This panel closes the front of a drinks kiosk below its window and surrounds the pickup opening. Datum: the booth's left corner on the floor, x right, z up.

- Fills x 120 (corner post) to 1440 (pier), from the floor at z 140. Posts stand behind x 905–945 and x 1360–1400.
- A wall continues upward from z 770 at x 885–1440.
- The window pane lies behind it, lower edge z 750, and needs 15 mm of bond. The pane is notched at x 325.5–609.5 up to z 1010 for the hatch, with R15 upper corners.
- The pickup frame outside is 300 × 305, corners R45, centred at (467.5, 865), with a 200 × 220 opening, corners R18.
- Hatch screws, M4 or 4.2 mm: x 338.5 and 596.5, z 500, 780, 950.
- Ledge screws, 4.2 mm: x 160, 800, 1100, 1420, z 730.
- Lamp leads in 8 mm grommets: (180, 705), (680, 465), (1300, 705).
- Indoors, wiped wet; 100 a year.

One sheet can carry the front skin and the hatch's mounting face, so all holes come from one laser program and the hatch lines up without fitting. I use 2 mm DC01, flat, welded to the frame behind and powder coated.

The top edge runs at z 770, which laps the pane by 20 mm. At the hatch a tongue rises to z 1008. It is 280 mm wide, so the 300 mm pickup frame hides its edges and also covers the gap to the notched glass, except at the notch's upper corners. The opening leaves 40 mm of steel on each side and 33 mm above, enough for the hatch screws. Their centres sit 11 mm from the tongue's edge.

The tongue's upper corners are R35, to stay behind the frame's round corners. The notch's R15 corners don't: they reach 1.5 mm past the frame's R45 and leave a slit into the booth. The glass must be cut with R25 there before it is tempered, which brings the notch 2.7 mm inside the frame's edge. Screw holes are 5 mm, which gives the M4 and 4.2 mm screws some play.

The part in FreeCAD (millimetres):

```python
"""Apron."""

import FreeCAD as App
import Part
from FreeCAD import Vector

SKIN = 2
FLOOR_Z = 140
LEFT = 60
POST = 60
PIER_X = 1440
LEDGE_Z = 740
LEDGE_LOW = 500
LEDGE_H = 60
STEP_X = (230, 705)
LEDGE_TOP, LEDGE_SCREW_Z = LEDGE_Z + LEDGE_H / 2, 730
LEDGE_SCREW_X = (160, 800, 1100, 1420)
STRIP_LEADS = [(1300, LEDGE_Z - 35), (680, LEDGE_LOW - 35), (180, LEDGE_Z - 35)]
HATCH_X = sum(STEP_X) / 2
HATCH_Z = 865
HATCH_OPEN = (200, 220)
TONGUE_W, TONGUE_TOP = 280, 1008
GUIDE_SCREW_U = 129
GUIDE_SCREW_Z = (500, 780, 950)
CLEAR = 5
Y = Vector(0, 1, 0)


def slab(x0, z0, x1, z1):
    return Part.makeBox(x1 - x0, SKIN, z1 - z0, Vector(x0, 0, z0))


def edges_along_y(shape):
    return [e for e in shape.Edges if e.BoundBox.YLength > SKIN / 2]


def discs(d, at):
    return [Part.makeCylinder(d / 2, SKIN, Vector(x, 0, z), Y) for x, z in at]


left, right = HATCH_X - TONGUE_W / 2, HATCH_X + TONGUE_W / 2

tongue = slab(left, LEDGE_TOP, right, TONGUE_TOP)
top_corners = [e for e in edges_along_y(tongue) if e.CenterOfMass.z > TONGUE_TOP - 1]
tongue = tongue.makeFillet(35, top_corners)
apron = slab(LEFT + POST, FLOOR_Z, PIER_X, LEDGE_TOP).fuse(tongue).removeSplitter()

w, h = HATCH_OPEN
hatch = slab(HATCH_X - w / 2, HATCH_Z - h / 2, HATCH_X + w / 2, HATCH_Z + h / 2)
hatch = hatch.makeFillet(18, edges_along_y(hatch))

holes = discs(CLEAR, [(x, LEDGE_SCREW_Z) for x in LEDGE_SCREW_X])
holes += discs(CLEAR, [(HATCH_X + side * GUIDE_SCREW_U, z) for side in (-1, 1) for z in GUIDE_SCREW_Z])
holes += discs(8, STRIP_LEADS)

result = apron.cut([hatch] + holes)
Part.show(result)
```
